A 25 kg electronics pod hangs on the front wall of a dredging robot, in two saddles. Each saddle bolts on with two M10 bolts, one above the other, 300 apart. The bolts reach 13 past the saddle's mounting face. The wall is 4 mm mild steel, and behind its upper part is a chamber under suction, so it may not be pierced.

Design the part that gives one saddle its threads. The saddle's foot is 330 high and 30 wide, and the pod's axis lies 211 ahead of its face. Allow for three times the pod's weight when the robot bumps the quay. An upright rib on the wall passes 35 mm beside the bolts' line. It lives in brackish water, under paint. 24 a year.

Four millimetres of wall can't hold an M10 thread, and a nut behind the upper bolt would need a hole into the chamber. So a bar is welded onto the outside and tapped, and the wall stays whole behind it.

The bar is 15 thick. The bolts use 13 of that and stop 2 short of the wall, with more than one diameter of thread in mild steel. The load is small: half of 25 kg at 3 g, acting 211 from the bar's face, pulls the upper bolt with about 260 N.

One bar for both bolts keeps their 300 mm pitch true through welding, which two loose blocks would not. It is 340 long, 20 past each hole, and 50 wide, so the 30 mm foot has some room sideways. Flat bar of S235 is sawn, then drilled and tapped in a jig.

The part in OpenSCAD (millimetres):

```openscad
// Saddle pad.

$fn = 96;

SIDES = [-1, 1];
SADDLE_BOLTS = 300;
SADDLE_PAD = 15;

eps = 0.01;

// Round holes through a plate of the given thickness.
module holes(spots, diameter, thickness) {
    for (spot = spots)
        translate(spot)
            cylinder(d = diameter, h = thickness + 2 * eps, center = true);
}

// A rectangular plate with holes of one diameter at the spots.
module panel(length, width, thickness, spots, diameter) {
    difference() {
        cube([length, width, thickness], center = true);
        holes(spots, diameter, thickness);
    }
}

panel(50, SADDLE_BOLTS + 40, SADDLE_PAD, [for (side = SIDES) [0, side * SADDLE_BOLTS / 2, 0]], 10);
```
